We need the part that holds a quadcopter's battery deck above its body. Four of them stand at the corners of a 46 x 94 mm rectangle. The body's upper plate and the deck are both 1.5 mm thick, lie 24 mm apart face to face, and have a 2.7 mm hole on each post's axis.

The deck carries 18 N spread out, and a landing makes that 3 g, so allow 13.5 N a post. A battery strap passes through the deck with its near edge 4.7 mm from the post's axis; stay clear of it. Dealers take the deck off with hand tools, one side at a time, and the post must not spin while they do. It lives outdoors and gets damp. 8,000 a year.

The load is small: at the thread's end, where 12.4 mm² of metal is left, it is 13.5 / 12.4 = 1.1 MPa. What sets the size is the thread and the grip for a spanner. I turn the post from 5 mm hexagon bar in aluminium 6061-T6, so the flats come with the stock and stop it spinning.

It is 24 mm long, the gap itself. Each end has an M2.5 thread 5.2 mm deep. An M2.5 x 6 screw through a 1.5 mm plate uses 4.5 mm of that and can't bottom. Around the thread the hexagon leaves 1.25 mm at the flats.

The hexagon's corners reach 2.9 mm from the axis, well inside the strap's 4.7 mm. Between the ends the bar is turned to a 4.5 mm waist with 45-degree cones; full hexagon stays for 4.5 mm at each end. Anodising protects it from damp, with the threads masked.

The model, in CadQuery:

```python
"""Deck post."""

import math

import cadquery as cq

M25 = 2.5
TAP_DEPTH = 5.2  # blind M2.5 threads
HEX_AF, HEX_L = 5, 4.5
POST_WAIST = 4.5
WAIST_CONE = 0.8
POST_L = 24


def turning(points):
    """Half a section through the z axis, as (radius, z), turned about it."""
    return cq.Workplane("XZ").polyline(points).close().revolve(360, (0, 0, 0), (0, 1, 0))


length = POST_L
waist = POST_WAIST
out = waist / 2 + WAIST_CONE

piece = (
    cq.Workplane("XY")
    .polygon(6, HEX_AF / math.cos(math.pi / 6))
    .extrude(length)
    .cut(turning([(out, HEX_L), (waist / 2, HEX_L + WAIST_CONE), (waist / 2, length - HEX_L - WAIST_CONE), (out, length - HEX_L)]))
    .faces(">Z").workplane().hole(M25, TAP_DEPTH)
    .faces("<Z").workplane().hole(M25, TAP_DEPTH)
)

result = piece
```
